- Carries the drive of a robot's last axis across its wrist, from a belt pulley to a bevel pinion.
- Positions run outward from the wrist centre, along the shaft.
- Bevel pinion: 6 mm bore, from 52 to 64 mm, hub 12 mm across, with a 2 mm cross hole at 60. The middle of its teeth lies at 53.7 mm, 6.45 mm off the axis.
- Ball bearings: 8 x 22 x 7 from 64 to 71 mm, and 8 x 16 x 5 from 104 to 109. Each is pushed on from its own end.
- Between them the housing's bore is 14 mm.
- Pulley: 8 mm bore, from 109 to 121 mm, with a keyway for a 2 x 2 x 10 key.
- Peak torque 2.6 N m, reversing; up to 1,240 rpm.
- One per arm, 500 arms a year.

Torque enters at one end and leaves at the other, and the thin pinion end decides the material. There the shaft is 5.98 mm with a 2 mm pin hole through it. The net section modulus is about 42 - 12 = 30 mm³, so 2.6 N m gives some 85 MPa of shear.

The pinion is overhung, so its teeth bend the shaft as well. They push with 2.6 N m / 6.45 mm, or 400 N, 6.3 mm from the hole, which makes 2.5 N m. Against bending the net section modulus is only about 21 - 12 = 9 mm³, which gives some 280 MPa, or 320 MPa together with the shear. Heat-treated 42CrMo4 yields at about 900 MPa, so a single peak does no harm. But the bending reverses with every turn, and the edge of the hole raises it about 1.8 times, to some 500 MPa. That is about all this steel bears endlessly, so at peak torque the shaft as drawn has no margin against fatigue. It must be nitrided, about 0.2 mm deep, after the pin hole is drilled and before the journals are ground. That makes so thin a notched shaft at least 30% stronger in fatigue.

The shaft is turned from bar, 69 mm long. Between the bearings it is 10 mm thick, which gives both inner rings a shoulder and clears the housing's bore by 2 mm. Both journals are ground in one holding to 7.995 mm, a push fit, so no fitting force passes through the balls.

A spring pin holds the pinion, since a 6 mm shaft has little depth for a key. On the pulley side a keyseat 1.2 mm deep, centred at 115 mm, leaves 0.8 mm of key for the pulley.

CAD program (FreeCAD, mm):

```python
"""Cross shaft."""

import FreeCAD as App
import Part
from FreeCAD import Vector

STOCK = 3


def turned(profile):
    """A profile of (diameter, height) pairs, revolved about the Z axis."""
    points = [Vector(d / 2, 0, h) for d, h in profile]
    half = Part.Face(Part.makePolygon(points + points[:1]))
    return half.revolve(Vector(0, 0, 0), Vector(0, 0, 1), 360)


def chamfered(profile, size):
    """The same profile, which runs anticlockwise, with its square outside corners broken."""
    out = []
    for before, here, after in zip(profile[-1:] + profile, profile, profile[1:] + profile[:1]):
        p, a, b = (Vector(d / 2, h, 0) for d, h in (here, before, after))
        if here[0] and abs((p - a).dot(b - p)) < 1e-6 and (p - a).cross(b - p).z > 0 and min((p - a).Length, (b - p).Length) > 1.9 * size:
            for q in (p + (a - p).normalize() * size, p + (b - p).normalize() * size):
                out.append((round(2 * q.x, 3), round(q.y, 3)))
        else:
            out.append(here)
    return out


SMALL_BEARING, GEAR_BEARING = (8, 16, 5), (8, 22, 7)  # 688 and 608, sealed; the wrist is greased for life
CROSS_BEARINGS = (64, 104)
BEVEL_BORE = 6
CROSS_COLLAR = CROSS_BEARINGS[0] + GEAR_BEARING[2]
JOURNAL = SMALL_BEARING[0] - 0.005  # a push fit: only the outer rings are pressed, so no fitting force passes through the balls
CROSS_SHAFT_PROFILE = chamfered([(0, 52), (BEVEL_BORE - 0.02, 52), (BEVEL_BORE - 0.02, CROSS_BEARINGS[0]), (JOURNAL, CROSS_BEARINGS[0]), (JOURNAL, CROSS_COLLAR), (10, CROSS_COLLAR),
                                 (10, CROSS_BEARINGS[1]), (JOURNAL, CROSS_BEARINGS[1]), (JOURNAL, 121), (0, 121)], 0.3)
KEY_WIDTH = 2
KEY_LENGTH = 10
KEY_DEPTH = 1.2
CROSS_KEY = 115
KEY_FLOOR = SMALL_BEARING[0] / 2 - KEY_DEPTH
# for a spring pin, ISO 8752
PIN_HOLE = Part.makeCylinder(2 / 2, BEVEL_BORE + 1.5, Vector(-BEVEL_BORE / 2 - 1, 0, 60), Vector(1, 0, 0))


def key_outline(middle=0):
    r = KEY_WIDTH / 2
    low, high = middle - KEY_LENGTH / 2, middle + KEY_LENGTH / 2
    a, b = Vector(KEY_FLOOR, -r, low + r), Vector(KEY_FLOOR, -r, high - r)
    c, d = Vector(KEY_FLOOR, r, high - r), Vector(KEY_FLOOR, r, low + r)
    return Part.Face(Part.Wire([
        Part.LineSegment(a, b).toShape(),
        Part.Arc(b, Vector(KEY_FLOOR, 0, high), c).toShape(),
        Part.LineSegment(c, d).toShape(),
        Part.Arc(d, Vector(KEY_FLOOR, 0, low), a).toShape(),
    ]))


shaft = turned(CROSS_SHAFT_PROFILE)
shaft = shaft.cut(key_outline(CROSS_KEY).extrude(Vector(2 * STOCK, 0, 0)))
shaft = shaft.cut(PIN_HOLE)

result = shaft
Part.show(result)
```
